A plane's sliding toe is clamped from above by one screw, turned with a screwdriver to about 1 N·m. Measured down from the top of a 12 mm washer on which its head bears, the toe's top face lies at 38.6 mm and its M6 hole ends at 50.6 mm; on the way the screw passes a slot 6.6 mm wide and 8.9 mm long, whose ends must stop it after 2.9 mm of travel. The head travels in a recess 15 mm wide and must stay below the plane's top, about 7.5 mm above the washer. Dust and damp hands reach it, and the yearly need is 3,000.

It sits in an open recess that collects dust and moisture, so I turn it from 303 stainless bar.

The shank is 6 mm, which gives the 2.9 mm of travel in the 8.9 mm slot. At 48 mm long it enters the toe by 9.4 mm and ends 2.6 mm above the bottom of the hole, so it clamps before it bottoms. The thread covers only the last 11.5 mm, starting 2.1 mm above the toe; the rest stays plain.

At 1 N·m the pull is 1 / (0.2 × 0.006) = 833 N, or 41 MPa on the thread's 20.1 mm². The head is 12.7 mm across, covers the washer and leaves 1.15 mm to each side of the recess. It is 5 mm high, so it stays below the top. Its driver slot is 1.6 mm wide and deep. A 0.7 mm chamfer at the tip helps it find the toe.

CAD program (CadQuery, mm):

```python
"""Locking screw."""

import cadquery as cq

LOCK_HEAD_D = 12.7
LOCK_HEAD_H = 5
DRIVE_W = 1.6
DRIVE_DEPTH = 1.6
LOCK_D = 6
LOCK_L = 48


def rod(d, z0, z1, low=0, high=0):
    """A round length along z, with chamfers at its low and high end."""
    part = cq.Workplane("XY", origin=(0, 0, z0)).circle(d / 2).extrude(z1 - z0)
    for end, size in (("<Z", low), (">Z", high)):
        if size:
            part = part.faces(end).edges().chamfer(size)
    return part


screw = rod(LOCK_HEAD_D, 0, LOCK_HEAD_H, high=0.4).union(
    rod(LOCK_D, -LOCK_L, 0, low=0.7)
)
slot = (
    cq.Workplane("XY", origin=(0, 0, LOCK_HEAD_H))
    .rect(LOCK_HEAD_D, DRIVE_W)
    .extrude(-DRIVE_DEPTH)
)

result = screw.cut(slot)
```
